The two driven wheels of a small indoor toy robot need grip on smooth floors.

- The wheel's seat is 23 mm in diameter. On one side a 25 mm flange stands against the tyre; from the flange's face, the wheel is 6 mm wide.
- The axle runs 13.5 mm above the floor.
- The robot weighs about 280 g. The axle delivers up to 24 mN m, shared by both wheels.
- The tyre is pushed on by hand from the open side. It must not creep or come off, and no adhesive is used.
- Floors: wood, tile, short carpet.
- Quantity: 200,000 a year.

At the floor the pair must pass 24 / 13.5 = 1.8 N, or 0.9 N each. Hard plastic would slide on tile, so the tyre is a soft ring of TPE, which is moulded like any other thermoplastic and needs no curing.

It is 27 mm across, for the axle's height. The bore is 22.7 mm, 0.3 mm under the seat, so the ring is stretched by a little over 1% and grips all round, yet still goes on by hand.

The width is 5.8 mm, just inside the wheel's open edge when the ring lies against the flange. The section is then about 2.2 mm thick and nearly three times as wide, so it does not roll over under a side push.

The tread is plain, for the most contact on smooth floors. Its two outer edges are rounded by 0.6 mm.

The part in build123d (millimetres):

```python
"""Tyre."""

from build123d import *

AXLE_AT = (9, 13.5)
WHEEL_WIDTH = 7
TYRE = 2


def turned(*points):
    """A body of revolution about z, from (r, z) points. A point with a third number is the middle of an arc."""
    with BuildPart() as body:
        with BuildSketch(Plane.XZ):
            with BuildLine():
                for k, point in enumerate(points):
                    if len(point) == 3:
                        ThreePointArc(points[k - 1], point[:2], points[(k + 1) % len(points)])
                    elif len(points[k - 1]) == 2:
                        Line(points[k - 1], point)
            make_face()
        revolve(axis=Axis.Z)
    return body.part


r, width = AXLE_AT[1], WHEEL_WIDTH - 1.2
with BuildPart() as tyre:
    add(turned((r - TYRE - 0.15, 0), (r, 0), (r, width), (r - TYRE - 0.15, width)))
    fillet(tyre.edges().filter_by(GeomType.CIRCLE).group_by(SortBy.RADIUS)[-1], 0.6)

result = tyre.part
```
